In a tractor's wheel hub, three planet gears turn on pins that stand out from one side of a planet carrier. The pins lie on a 105 mm circle. The carrier's wall is 30 mm thick; measured from its inner face, each 40 mm wide gear fills 1 to 41 mm, and fixed screw heads begin at 44.5 mm. The gear runs on a 30 × 37 × 38 needle bearing without an inner ring, in a bore whose mouth is 38 mm wide. When one axle pulls alone, a wheel's torque can peak at 4,700 N m, and each pin then takes 30 kN. Everything runs in oil. The pin must also keep its gear from sliding off. The year's need is 1,200.

The needles roll directly on the pin, so its surface has to be a raceway. It is turned from 16MnCr5 with 0.1 mm of stock on the radius, case-hardened, and finished to 30 mm.

The pin is a cantilever. With 30 kN at the gear's middle, 21 mm from the carrier, it bends with 630 N m, which is 238 MPa at 30 mm diameter. One diameter runs from end to end, and the pin is pressed into the carrier's wall with 0.06 mm of interference.

A head holds the gear. It is 44 mm across, 3 mm beyond the bore's mouth all round. It is only 2.2 mm thick and stands 0.3 mm off the gear, so it still passes 1 mm clear of the screw heads. The far end has a 1 mm chamfer for pressing in.

The part in CadQuery (millimetres):

```python
"""Planet pin on the z axis, with its head down.

z is the distance from the tractor's middle. The carrier's inner face lies at z = 642, and the brief's distances run down from there.
"""

import cadquery as cq

GEAR_Z = 601
CARRIER_END = 672
PLANET_HEAD_D = 44
PLANET_PIN_D = 30

head = (
    cq.Workplane("XY", origin=(0, 0, GEAR_Z - 2.5))
    .circle(PLANET_HEAD_D / 2)
    .extrude(2.5 - 0.3)
    .faces("<Z")
    .edges()
    .chamfer(0.5)
)

pin = (
    cq.Workplane("XY", origin=(0, 0, GEAR_Z - 0.3))
    .circle(PLANET_PIN_D / 2)
    .extrude(CARRIER_END - (GEAR_Z - 0.3))
    .faces(">Z")
    .edges()
    .chamfer(1)
)

result = head.union(pin)
```
